- Main lower beam along one side of a field rover's body; 40 a year.
- Datum: the beam's middle. It fits between two upright posts whose facing sides are 1,170 mm apart. An M8 screw comes through each post on the beam's axis and reaches 22 mm into it.
- Underneath: floor sheet, M6 at ±490 mm.
- Outer side: a steel wall at each end, M8 at 340, 420, 508 and 545 mm from the middle.
- Inner side: corner brackets, M6 at ±563 mm.
- On top: battery tray at ±205 mm, steering bracket at +437 and +470 mm, gearbox base at -312 and -533 mm, all M6.
- The neighbours' flat faces need a beam 40 mm wide and high.
- One wheel's bump pushes up with as much as 1,400 N and pulls outward with about 1.9 kN through the four wall screws.
- Mud and splashes. Owners will add equipment later without drilling.

Fixings land on all four sides, and more will come later. Drilling and tapping each place would take long and fix the layout for good. A 40 x 40 mm extruded profile in 6063-T6 with an 8 mm slot in every side takes a nut anywhere along its length, so the beam needs no cross holes at all.

The bar is sawn to 1,170 mm, the distance between the posts. Square ends matter, because they set the frame's angles.

The profile's central core is 6.8 mm, which is the tapping size for M8. Each end is therefore only tapped, 26 mm deep. The screw reaches in 22 mm, which leaves about 4 mm spare, and nearly three diameters of thread suit soft aluminium.

The bump's outward pull of 1.9 kN is shared by four M8 screws, about 475 N each, so the slot's lips are lightly loaded. Both ends and all four sides are alike, and the beam can't be fitted the wrong way round.

CAD program (build123d, mm):

```python
"""Lower spine rail."""

import math
from build123d import *

DECK_L, DECK_W, DECK_Z = 1250, 740, 385
BELLY_Z = 100
SPINE_W = 410
BOX_L = 520
RAIL = 40  # 40 series profile, slot 8
SLOT, SLOT_LIP, SLOT_DEEP, SLOT_ROOM, SLOT_FLOOR = 8.2, 4.5, 12.2, 20, 13.2
RAIL_WALL, RAIL_CORE, RAIL_TAP = 2, 6.8, 26
HEAD_WAY = 15  # lets an M8 head through the lips, down to the slot's floor
END_X = (DECK_L - RAIL) / 2
SPINE_Y, POST_X = (SPINE_W - RAIL) / 2, (BOX_L - RAIL) / 2
CROSS_X = (100, 315, END_X)
CROSS_L, LOWER_L = DECK_W - 2 * RAIL, DECK_L - 2 * RAIL
SILL_L, TIE_L = BOX_L - 2 * RAIL, SPINE_W - 2 * RAIL
BOX_POST_L = DECK_Z - RAIL - BELLY_Z
END_POST_L = BOX_POST_L - RAIL
CLEAR = {3: 3.4, 4: 4.5, 5: 5.5, 6: 6.6, 8: 9, 10: 11}  # clearance holes, ISO 273
ADD, CUT = Mode.ADD, Mode.SUBTRACT
FOOT_ON = (Align.CENTER, Align.CENTER, Align.MIN)
ALONG_X, ALONG_Y = Plane.YZ, Plane(origin=(0, 0, 0), x_dir=(0, 0, 1), z_dir=(0, 1, 0))  # points are (y, z) and (z, x)


def sin(a):
    return math.sin(math.radians(a))


def cos(a):
    return math.cos(math.radians(a))


def rods(d, z0, z1, at=((0, 0),), plane=Plane.XY, mode=ADD):
    """Cylinders from z0 to z1 along the plane's normal."""
    with Locations(*[plane.location * Pos(a, b, min(z0, z1)) for a, b in at]):
        Cylinder(d / 2, abs(z1 - z0), align=FOOT_ON, mode=mode)


def holes(d, z0, z1, at=((0, 0),), plane=Plane.XY):
    rods(d, z0, z1, at, plane, CUT)


def outline(points, plane=Plane.XY):
    """A sketch through (a, b) or (a, b, corner radius)."""
    with BuildSketch(plane) as sketch:
        with BuildLine():
            Polyline(*[p[:2] for p in points], close=True)
        make_face()
        for a, b, r in (p for p in points if len(p) == 3):
            fillet(sketch.vertices().sort_by_distance((a, b, 0))[0], r)
    return sketch.sketch


def prism(points, z0, z1, plane=Plane.XY, mode=ADD):
    extrude(outline(points, plane.offset(z0)), amount=z1 - z0, dir=plane.z_dir, mode=mode)


def turns(points, count=4):
    return [[(a * cos(360 * k / count) - b * sin(360 * k / count), a * sin(360 * k / count) + b * cos(360 * k / count)) for a, b in points] for k in range(count)]


def rail_section():
    """Outline and corner voids of the 40 x 40 profile."""
    h, inner = RAIL / 2, RAIL / 2 - RAIL_WALL
    half = [(SLOT / 2, h), (SLOT / 2, h - SLOT_LIP), (7, h - SLOT_LIP), (7, inner), (SLOT_ROOM / 2, inner),
            (SLOT_ROOM / 2, h - SLOT_DEEP + (SLOT_ROOM - SLOT_FLOOR) / 2), (SLOT_FLOOR / 2, h - SLOT_DEEP)]
    side = [(h, h - 1), (h - 1, h), *half, *[(-a, b) for a, b in half[::-1]]]
    near = SLOT_ROOM / 2 + 1.7
    return sum(turns(side), []), turns([(near, near), (inner + 0.3, near), (inner + 0.3, inner + 0.3), (near, inner + 0.3)])


def rail(length, across=(), down=(), through=(), threads=False):
    """A rail along x about its middle. Bolts go in from +y at `across` and from +z at `down`; `through` are plain upright holes."""
    shape, voids = rail_section()
    with BuildPart() as piece:
        prism(shape, -length / 2, length / 2, ALONG_X)
        for void in voids:
            prism(void, -length / 2, length / 2, ALONG_X, CUT)
        holes(RAIL_CORE, -length / 2, length / 2, plane=ALONG_X)
        for end in {True: (1, -1), False: (), "top": (1,)}[threads]:
            holes(8, end * length / 2, end * (length / 2 - RAIL_TAP), plane=ALONG_X)
        for plane, at, sunk in ((ALONG_Y, [(0, x) for x in across], True), (Plane.XY, [(x, 0) for x in down], True), (Plane.XY, [(x, 0) for x in through], False)):
            if at:
                holes(CLEAR[8], -RAIL, RAIL, at, plane)
            if at and sunk:
                holes(HEAD_WAY, RAIL / 2 - SLOT_LIP, RAIL, at, plane)
    return piece.part


def both(*values):
    return [s * v for v in values for s in (1, -1)]


RAILS = {
    "Deck side rail": dict(length=DECK_L, across=both(*CROSS_X), down=both(POST_X)),
    "Deck cross rail": dict(length=CROSS_L, down=both(SPINE_Y), threads=True),
    "Upper spine rail": dict(length=DECK_L, through=both(END_X)),
    "Lower spine rail": dict(length=LOWER_L, threads=True),
    "Sill": dict(length=SILL_L, threads=True),
    "End tie": dict(length=TIE_L),
    "End post": dict(length=END_POST_L, across=[(RAIL - END_POST_L) / 2], threads="top"),
    "Box post": dict(length=BOX_POST_L, across=[(RAIL - BOX_POST_L) / 2], threads="top"),
}

result = rail(**RAILS['Lower spine rail'])
```
